- Lower deck of a small quadcopter: it clamps four arm roots from below and carries the nose.
- Datum: the middle of the four rotors, nose toward −y.
- Arms, 4 mm thick, lie on its upper face. M3 countersunk screws enter from below at (±13.5, ±22) and (±5.0, ±17.8), and their heads may not stand proud underneath.
- Nose posts: M3 screws at (±16, −56). The nose slips into a bumper slot 2.2 mm high that ends at y = −60.7.
- A capacitor holder stands on top, held from below by two 2.2 mm screws at (−3, −36.6) and (3.6, −27).
- A key must reach M2 screws above the plate at (±10, ±10).
- Load: 6 N upward at each motor, 60.8 mm outboard of the outer arm screw.
- Dry outdoor use with frequent crashes; bare electronics lie close above. 300 a year.

The plate has to pinch the arm roots, take their screws flush below and reach forward to the nose posts. I rout it from 2 mm phenolic laminate, which fits the 2.2 mm slot and insulates beneath the electronics.

Thrust puts a couple of 6 × 60.8 / 9.5 = 38 N on each pair of arm screws, so the outline stays broad there, about 41 mm at its widest. The eight arm holes are countersunk to 5.6 mm. The cone is 1.2 mm deep and leaves 0.8 mm of straight hole. All sinks are on the underside, so the plate is cut that side up in one setting.

Rounded lobes of 4 mm radius surround the nose holes, and the front edge at y = −60.5 leaves 0.2 mm to the end of the slot. Four 3.2 mm holes let the key through to the M2 screws. Two windows near the nose and a diamond in the middle save mass.

The model, in build123d:

```python
"""Front plate."""

import math
from build123d import *

MOTOR_X, MOTOR_Y = 68, 49  # set wide enough for 3.6-inch propellers to pass the bumper by 3 mm
POST_X, POST_Y = 13.5, 22  # the four posts that stand on the arm roots
NOSE_X, NOSE_Y = 16, -56  # drawn in from the front propellers
PLATE_T = 2
ARM_ANGLE = math.degrees(math.atan2(MOTOR_Y - POST_Y, MOTOR_X - POST_X))
ARM_SPAN = math.hypot(MOTOR_X - POST_X, MOTOR_Y - POST_Y)
CORNERS = [(1, -1), (-1, -1), (-1, 1), (1, 1)]  # front left, front right, rear right, rear left
SIDES = (1, -1)
M3_CLEAR = 3.2
M3_FLAT_HEAD = 5.6
PRINT_GAP = 0.2
HOLDER_SCREW_D = 2.2
ROOT_SLOT = 9.5  # from the arm bolt to the screw that the slotted root slides past
POST_LOBE_R = 4
FRONT_NOSE = (8, -60.5, 10)
FRONT_FLANK = [(16.3, -43, 25), (20.5, -24, 8), (16, -11, 12), (16, 9, 12), (21.3, 21, 4), (15, 28, 3), (6, 22.5, 6)]
FRONT_WINDOWS = [[(1.5, -54, 1.5), (7, -52, 1.5), (7, -43, 1.5), (1.5, -41, 1.5)]]
BELLY_WINDOW = 11
STACK_PITCH = 20
BANK_X = -3
CRADLE_SCREWS = [(BANK_X, -36.6), (3.6, -27)]


def outline(corners):
    """A flat face through corners (x, y, radius)."""
    points, turns = [Vector(x, y) for x, y, _ in corners], []
    for k, (here, (_, _, radius)) in enumerate(zip(points, corners)):
        back, ahead = (points[k - 1] - here).normalized(), (points[(k + 1) % len(points)] - here).normalized()
        half = math.radians(back.get_angle(ahead)) / 2
        run, inset = radius / math.tan(half), radius / math.sin(half) - radius
        turns.append((here + back * run, here + (back + ahead).normalized() * inset, here + ahead * run) if radius else (here,))
    edges = []
    for turn, following in zip(turns, turns[1:] + turns[:1]):
        if len(turn) == 3:
            edges.append(Edge.make_three_point_arc(*turn))
        edges.append(Edge.make_line(turn[-1], following[0]))
    face = Face(Wire(edges))
    return face if face.normal_at().Z > 0 else -face


def both_x(half):
    return half + [(-x, y, r) for x, y, r in reversed(half)]


def lobe(before, centre, radius, after):
    """The corner whose rounding is concentric with a post."""
    normals = []
    for point, way in ((before, 1), (after, -1)):
        dx, dy = point[0] - centre[0], point[1] - centre[1]
        normals.append(math.atan2(dy, dx) + way * math.acos(radius / math.hypot(dx, dy)))
    half = (normals[1] - normals[0]) % math.tau / 2
    reach = radius / math.cos(half)
    return centre[0] + reach * math.cos(normals[0] + half), centre[1] + reach * math.sin(normals[0] + half), radius


def pair(x, y):
    return [(side * x, y) for side in SIDES]


def four(x, y, about_y=0):
    return [(sx * x, about_y + sy * y) for sx, sy in CORNERS]


def arm_place(sx, sy, z=0):
    return Pos(sx * MOTOR_X, sy * MOTOR_Y, z) * Rot(0, 0, sy * (ARM_ANGLE if sx > 0 else 180 - ARM_ANGLE))


def on_arm(sx, sy, along, across=0, z=0):
    """A point of that arm; across counts toward the nose on a front arm, toward the tail on a rear one."""
    return tuple((arm_place(sx, sy, z) * Pos(along, sx * sy * across)).position)


ARM_POSTS = four(POST_X, POST_Y)
NOSE_POSTS = pair(NOSE_X, NOSE_Y)
ROOT_SCREWS = [on_arm(sx, sy, -ARM_SPAN - ROOT_SLOT)[:2] for sx, sy in CORNERS]
STACK_SCREWS = four(STACK_PITCH / 2, STACK_PITCH / 2)
FRONT_OUTLINE = both_x([FRONT_NOSE, lobe(FRONT_NOSE, (NOSE_X, NOSE_Y), POST_LOBE_R, FRONT_FLANK[0])] + FRONT_FLANK)

with BuildPart() as plate:
    with BuildSketch():
        add(outline(FRONT_OUTLINE))
        for window in FRONT_WINDOWS:
            for side in SIDES:
                add(outline([(side * x, y, r) for x, y, r in window]), mode=Mode.SUBTRACT)
        RectangleRounded(BELLY_WINDOW, BELLY_WINDOW, 2, rotation=45, mode=Mode.SUBTRACT)
    extrude(amount=PLATE_T)
    with Locations(*NOSE_POSTS, *STACK_SCREWS):  # the inner four let a key reach the stack screws
        Hole(M3_CLEAR / 2)
    with Locations(*CRADLE_SCREWS):
        Hole((HOLDER_SCREW_D + PRINT_GAP) / 2)
    with Locations(Rot(180, 0, 0)), Locations(*ARM_POSTS, *ROOT_SCREWS):
        CounterSinkHole(M3_CLEAR / 2, M3_FLAT_HEAD / 2, counter_sink_angle=90)

result = plate.part
```
